Leads to a beacon and the height sensor have spare loops at the head of a lift mast. They need a rail to be clipped to, out of the way of chains and hoses.

- The rail lies along the front edge of the mast's head plate, on its top face. That edge is straight for 257 mm to either side of the middle.
- Two flat cleats, 3 mm thick, stand against the plate's front edge at ±238 mm. Each has an M5 screw for the rail, 10 mm above the plate's top.
- Chain anchor nuts begin 52 mm behind the front edge.
- A fitter may pull at its middle with 250 N.
- It should take a stick-on clip anywhere along its length.
- Indoor use, no upkeep; 40 a year.

A plain square bar does this job. It's sawn from 20 mm 6061-T6 and left bare, so there is no paint that stick-on clips could pull off.

The length is 500 mm, which stays 7 mm inside the straight edge at each end. At 20 mm depth it ends 32 mm before the chain anchor nuts.

The cleats' screws sit 10 mm above the plate, which is the middle of a 20 mm bar lying on it. Two M5 threads therefore go straight through at ±238 mm, and no nuts are needed behind.

Pulled with 250 N at the middle, the bar is bent with 250 × 0.476 / 4 = 30 N·m. On a section modulus of 1,333 mm³ that is 22 MPa, far below the alloy's limit.

CAD program (FreeCAD, mm):

```python
"""Crossbar. Its front face, which lies against the cleats, is on z = 0; y points up from the plate."""

import FreeCAD as App
import Part
from FreeCAD import Vector

CROSSBAR = (500, 20)
CLEAT_Y = 238
SIDES = (-1, 1)

bar = Part.makeBox(CROSSBAR[0], CROSSBAR[1], CROSSBAR[1],
                   Vector(-CROSSBAR[0] / 2, -CROSSBAR[1] / 2, 0))
bar = bar.cut([Part.makeCylinder(5 / 2, CROSSBAR[1], Vector(s * CLEAT_Y, 0, 0)) for s in SIDES])

result = bar
Part.show(result)
```
